The neck of an outdoor animatronic dinosaur pivots on a 63.5 mm mild steel block held between two bearings, and this part is the journal on one side of the block. Measure everything from the block's face. The block has a 16 mm hole on the axis, and 31.1 mm off the axis a 6.5 mm hole for the dowel that clocks the lever. A 12.7 mm lever plate with a 47.3 mm eye has its near face at 34.25 mm, and brings in up to 1,700 N m of lasting torque. From 61.9 to 74.6 mm the part passes through a 51 mm slot in a fixed cheek. The bearing's inner ring has a 40 mm bore, spans 76.6 to 125.8 mm and is locked by its own set screws. The neck's weight puts 6 kN across the axis at 92.6 mm. We need 80 a year.

The part has to locate a lever and a bearing on one axis and carry 6 kN out to 92.6 mm. Every surface is round, so it is turned from S355 bar, which also welds well to block and lever.

A 15.8 mm spigot, 10 mm long, centres it in the block's hole while it is welded. The load goes through the 50 mm collar, not the spigot. At the collar's foot the moment is 6 kN x 92.6 mm = 556 N m, which gives 45 MPa in the collar, and the lever's torque adds 69 MPa of shear. Only a fillet weld round the collar's edge joins it to the block, and that is the weakest place. It needs a 6 mm leg, left open for 12 mm at the dowel hole. Its 4.2 mm throat then sees 85 MPa from the moment and 119 MPa from the torque, 146 MPa together, where a fillet on S235 bears 208 MPa.

The collar ends at 34.25 mm, so the lever has a square face to sit against. The 47 mm seat lets the lever slide on with 0.3 mm play and clears the cheek's slot by 2 mm. It ends at 76.3 mm, 0.3 mm short of the bearing ring, so that the two bearings of a pair are not jammed endways. The journal is 39.98 mm and runs 1 mm past the ring. The free edges have 0.5 mm lead-ins.

The part in build123d (millimetres):

```python
"""Large trunnion."""

from collections import namedtuple
from build123d import *

PLATE = 6.35
THICK = 12.7
END_PLAY = 0.3
LEAD_IN = 0.5
SHAFT_BAR = 28.575
ARM_STUB = 45
ARM_SOCKET = (38, 65, 19.5, 2)
FORK = 100  # from the block's middle to a 6.35 mm cheek; a 12.7 mm cheek starts 6.35 mm nearer
CROSS = 63.5
SPIGOT_D, SPIGOT_L = 16, 10
LEVER_AT = 66
SPACER_T = 6
Bearing = namedtuple("Bearing", "code bore length width pitch bolt flange hub ring_from ring_to rim grub housing_g ring_g seat collar")
BEARINGS = {"Large": Bearing("UCFL208", 40, 175, 100, 144, 14, 15, 36, 2, 51.2, 51.8, 8, 1321, 279, 47, 50),
            "Medium": Bearing("UCFL206", 30, 148, 80, 117, 14, 14, 31, 2.1, 40.2, 39.7, 6, 790, 140, 35, 42),
            "Small": Bearing("UCFL204-12", 19.05, 113, 60, 90, 10, 12, 25.5, 2.3, 33.3, 28.2, 6, 388, 72, 25.4, 34)}
FLANK_PIN_D = 20
OUTSIDE = FORK + PLATE
STUB_FROM = OUTSIDE + BEARINGS["Small"].ring_to + 1  # the shoulder shaft's ends stand out of their bearings as keyed stubs
DOWN = (Align.CENTER, Align.CENTER, Align.MAX)


def stepped(steps, start):
    """Half section (radius, z) of a pin of (diameter, end) steps, with a lead-in on each free edge."""
    points = [(0, start)]
    for k, (d, end) in enumerate(steps):
        before, after = (steps[j][0] if 0 <= j < len(steps) else 0 for j in (k - 1, k + 1))
        points += [(d / 2 - LEAD_IN, start), (d / 2, start + LEAD_IN)] if before < d else [(d / 2, start)]
        points += [(d / 2, end - LEAD_IN), (d / 2 - LEAD_IN, end)] if after < d else [(d / 2, end)]
        start = end
    return [*points, (0, start)]


def shoulder_profile(b):
    """A collar for the lever, a shoulder for each bearing, and h7 journals that run on as the stubs."""
    shoulder, end = OUTSIDE + b.ring_from - END_PLAY, STUB_FROM + ARM_STUB
    return stepped([(b.bore - 0.02, -shoulder), (b.seat, -LEVER_AT), (SHAFT_BAR, LEVER_AT), (b.seat, shoulder), (b.bore - 0.02, end)], -end)


PINS = {  # spigot, collar, lever seat and h7 journal of the trunnions; spigot, collar and running journal of the pins
    **{f"{size} trunnion": stepped([(SPIGOT_D - 0.2, 0), (b.collar, LEVER_AT - CROSS / 2), (b.seat, OUTSIDE + b.ring_from - END_PLAY - CROSS / 2),
                                    (b.bore - 0.02, OUTSIDE + b.ring_to + 1 - CROSS / 2)], -SPIGOT_L) for size, b in BEARINGS.items()},
    "Flank pin": stepped([(SPIGOT_D - 0.2, 0), (32, FORK - LEVER_AT - 2 * THICK - END_PLAY), (FLANK_PIN_D - 0.05, FORK - LEVER_AT + END_PLAY)], -6),
    "Rod end spacer": stepped([(17, SPACER_T)], 0),
    "Shoulder shaft": shoulder_profile(BEARINGS["Small"]),
    "Arm socket": stepped([ARM_SOCKET[:2]], 0)}
profile = PINS["Large trunnion"]
bore = 0
depth = 0

with BuildPart() as part:
    with BuildSketch(Plane.XZ):
        Polygon(*profile, align=None)
    revolve()
    if bore:
        with Locations((0, 0, profile[-1][1])):
            Cylinder(bore / 2, depth, align=DOWN, mode=Mode.SUBTRACT)

result = part.part
```
